- Insulates the front half of a six-tooth stator core, holds the coil terminals, and sets the stator's angle on its flange.
- Datum: core's front face, z toward the flange; angles from a tooth.
- Core: 2.8 mm high, yoke flats at 5.8 mm from the axis, teeth 3.3 mm wide, pole shoes from 11.4 mm; beyond 4.8 mm of width their undersides slope back, to 12.2 mm at the tips, 4.3 mm to each side. A second insulator comes from behind.
- Winding: 0.25 mm wire, 1 mm build.
- Pins 0.5 × 3 mm, root knurled to 0.6: two a tooth, 11.55 mm out along it and 4.2 mm to each side, roots at z 0.
- Flex circuit's face at z 2.1. Flange back at z 2.4, with a pocket 2.5 mm across and 1.2 mm deep round each pin's tip; mounting face at z 4.9, with 1.4 mm holes through it on a 10.8 mm circle at 0°, 120° and 240°; its central shoulder is 9.2 mm across.
- Magnet, 27.6 mm bore, turns from z 0.6 rearward.
- Winding up to 113 °C. Our moulding holds 0.8 mm walls.
- 20,000 a year.

Twelve pin seats, six formers and three pegs in one piece call for injection moulding. PBT-GF30 bears 130 °C, above the winding's 113 °C. Walls are 0.8 mm, the moulding limit, because every tenth costs wire room.

The liners reach 1.25 mm into the slots, less than half the core, so both insulators seat on the steel before they meet. Saddles over the teeth are rounded to 0.8 mm for the wire.

Each outer cheek carries a ledge 1 mm high and 2.1 mm wide, which leaves 0.8 mm of plastic on each side of a pin. The holes are 0.5 mm, so only the knurl bites. Posts below close them and stop the pins at z 0.

A foot 6.6 mm wide rises from each cheek to z 2.1 and supports the flex. The three pegs taper from 1.2 to 1.1 mm and end at z 4.6, 0.3 mm under the mounting face. The 9.5 mm bore clears the shoulder.

The part in build123d (millimetres):

```python
"""Front insulator. The half toward the flange: it carries the terminal pins and the flex, and its three pegs clock the stator on the flange."""

import math
from build123d import *

FLANGE_T = 2.5
PEG_HOLE_D = 1.4
PEG_CIRCLE = 10.8
PEG_COUNT = 3
SHOULDER_D = 9.2  # the stator stops on it
TEETH = 6
TOOTH_ANGLE = 40  # of the first tooth in the motor, from a tapped hole in the flange; in this part it lies at 0, and so does the first peg
SHEETS = 8
SHEET_T = 0.35
CORE_Z = 4.9  # its front face; this and the flex's heights count from the mounting face
CORE_H = SHEETS * SHEET_T
YOKE_R = 5.8  # to the flats that the teeth stand on
TOOTH_W = 3.3
SHOE_R = 11.4  # to the underside of the pole shoes
CORE_CORNER = 0.2
WALL = 0.8
LINER_PLAY = 0.1  # to the core, a side; the varnish fills it
LINER_H = CORE_H / 2 - 0.15  # both halves seat on the core before they meet
LINER_R = YOKE_R + LINER_PLAY
LINER_W = TOOTH_W + 2 * LINER_PLAY
CHEEK_R = SHOE_R - LINER_PLAY  # to its outer face
CHEEK_H = 1.9  # of the hub's wall, above the core's face; the cheeks here rise only LEDGE_H, under their feet
CHEEK_W = 8.4
FOOT_W = 6.6  # the middle of each front cheek stands on the flex
INSULATOR_BORE = SHOULDER_D + 0.3
PEG_D = PEG_HOLE_D - 0.2
PEG_TIP_D = 1.1
PEG_SUNK = 0.3  # under the mounting face
PIN_D = 0.5
PIN_SPAN = 8.4  # between the two of one coil
PIN_HOLE_D = PIN_D  # only the pin's knurl bites, so that the plastic doesn't crack
LEDGE_W = PIN_D + 2 * WALL
LEDGE_H = 1  # the wire is wrapped between ledge and flex
LEDGE_R = CHEEK_R - WALL + LEDGE_W / 2  # to its middle
POST_D = 1.4  # under each hole
COIL_R = LINER_R + WALL  # its inner end
COIL_L = CHEEK_R - WALL - COIL_R
FORMER_W = LINER_W + 2 * WALL
FILM_T = 0.1  # double-sided adhesive between flex and flange
FLEX_T = 0.2
FLEX_Z = FLANGE_T + FILM_T
FLEX_TOP = FLEX_Z + FLEX_T
TOOTH_ANGLES = [TOOTH_ANGLE + k * 360 / TEETH for k in range(TEETH)]
PIN_R = math.hypot(LEDGE_R, PIN_SPAN / 2)
PIN_ANGLE = math.degrees(math.atan2(PIN_SPAN / 2, LEDGE_R))  # to each side of its tooth
PIN_ANGLES = [a + side * PIN_ANGLE for a in TOOTH_ANGLES for side in (-1, 1)]
ON_FLOOR = (Align.CENTER, Align.CENTER, Align.MIN)
FROM_AXIS = (Align.MIN, Align.CENTER)


def polar(r, angle):
    return r * math.cos(math.radians(angle)), r * math.sin(math.radians(angle))


def pin_places(turned=0):
    """Where the terminal pins stand, seen from a piece that is turned so far."""
    return [polar(PIN_R, a - turned) for a in PIN_ANGLES]


def insulator_half(cheek_h):
    """Half a coil former for each tooth, on one hub. The core's face lies at z = 0, and the liners hang into the slots."""
    with BuildPart() as half:
        # Hub, and the outer cheeks
        with BuildSketch(Plane.XY.offset(-LINER_H)):
            RegularPolygon(COIL_R, TEETH, major_radius=False, rotation=180 / TEETH)
        extrude(amount=LINER_H + CHEEK_H)
        with BuildSketch(Plane.XY.offset(-LINER_H)):
            with PolarLocations(CHEEK_R - WALL, TEETH):
                Rectangle(WALL, CHEEK_W, align=FROM_AXIS)
        extrude(amount=LINER_H + cheek_h)
        # Saddles over the teeth, rounded for the wire
        for k in range(TEETH):
            with BuildSketch(Plane.YZ.rotated((0, 0, k * 360 / TEETH)).offset(COIL_R)) as saddle:
                with Locations((0, -LINER_H)):
                    Rectangle(FORMER_W, LINER_H + WALL, align=(Align.CENTER, Align.MIN))
                fillet(saddle.vertices().group_by(Axis.Y)[-1], WALL)
            extrude(amount=COIL_L)
        # Room for the core
        with BuildSketch() as room:
            RegularPolygon(LINER_R, TEETH, major_radius=False, rotation=180 / TEETH)
            with PolarLocations(0, TEETH):
                Rectangle(CHEEK_R, LINER_W, align=FROM_AXIS)
            with PolarLocations(CHEEK_R, TEETH):
                Rectangle(WALL, CHEEK_W, align=FROM_AXIS)
            fillet(room.vertices().filter_by(lambda v: YOKE_R < math.hypot(v.X, v.Y) < SHOE_R + WALL / 4), CORE_CORNER)
        extrude(amount=-LINER_H, mode=Mode.SUBTRACT)
        # The hub is cored out to an even wall, and bored clear of the flange's shoulder
        with BuildSketch(Plane.XY.offset(WALL)) as pocket:
            RegularPolygon(LINER_R, TEETH, major_radius=False, rotation=180 / TEETH)
            fillet(pocket.vertices(), WALL)
        extrude(amount=CHEEK_H, mode=Mode.SUBTRACT)
        fillet(half.faces().filter_by(Plane.XY).sort_by_distance((0, 0, WALL))[0].edges(), WALL / 2)
        Cylinder(INSULATOR_BORE / 2, WALL, align=ON_FLOOR, mode=Mode.SUBTRACT)
    return half.part


with BuildPart() as insulator:
    add(insulator_half(LEDGE_H))
    # Ledges and posts lie behind the cheeks' inner faces, out of the wire's way
    with BuildSketch():
        with PolarLocations(LEDGE_R, TEETH):
            SlotCenterToCenter(PIN_SPAN, LEDGE_W, rotation=90)
        with Locations(pin_places(TOOTH_ANGLE)):
            Circle(PIN_HOLE_D / 2, mode=Mode.SUBTRACT)
    extrude(amount=LEDGE_H)
    with BuildSketch():
        with PolarLocations(CHEEK_R, TEETH):
            with GridLocations(0, PIN_SPAN, 1, 2):
                Circle(POST_D / 2)
    extrude(amount=-LINER_H)
    # Feet for the flex; each coil's ends pass round one
    with BuildSketch(Plane.XY.offset(LEDGE_H)):
        with PolarLocations(CHEEK_R - WALL, TEETH):
            Rectangle(WALL, FOOT_W, align=FROM_AXIS)
    extrude(amount=CORE_Z - FLEX_TOP - LEDGE_H)
    # Pegs
    with BuildSketch(Plane.XY.offset(WALL)):
        with PolarLocations(PEG_CIRCLE / 2, PEG_COUNT):
            Circle(PEG_D / 2)
            Rectangle(LINER_R - PEG_CIRCLE / 2, PEG_D, align=FROM_AXIS)
    extrude(amount=CHEEK_H - WALL)
    with Locations((0, 0, CHEEK_H)):
        with PolarLocations(PEG_CIRCLE / 2, PEG_COUNT):
            Cone(PEG_D / 2, PEG_TIP_D / 2, CORE_Z - CHEEK_H - PEG_SUNK, align=ON_FLOOR)

result = insulator.part
```
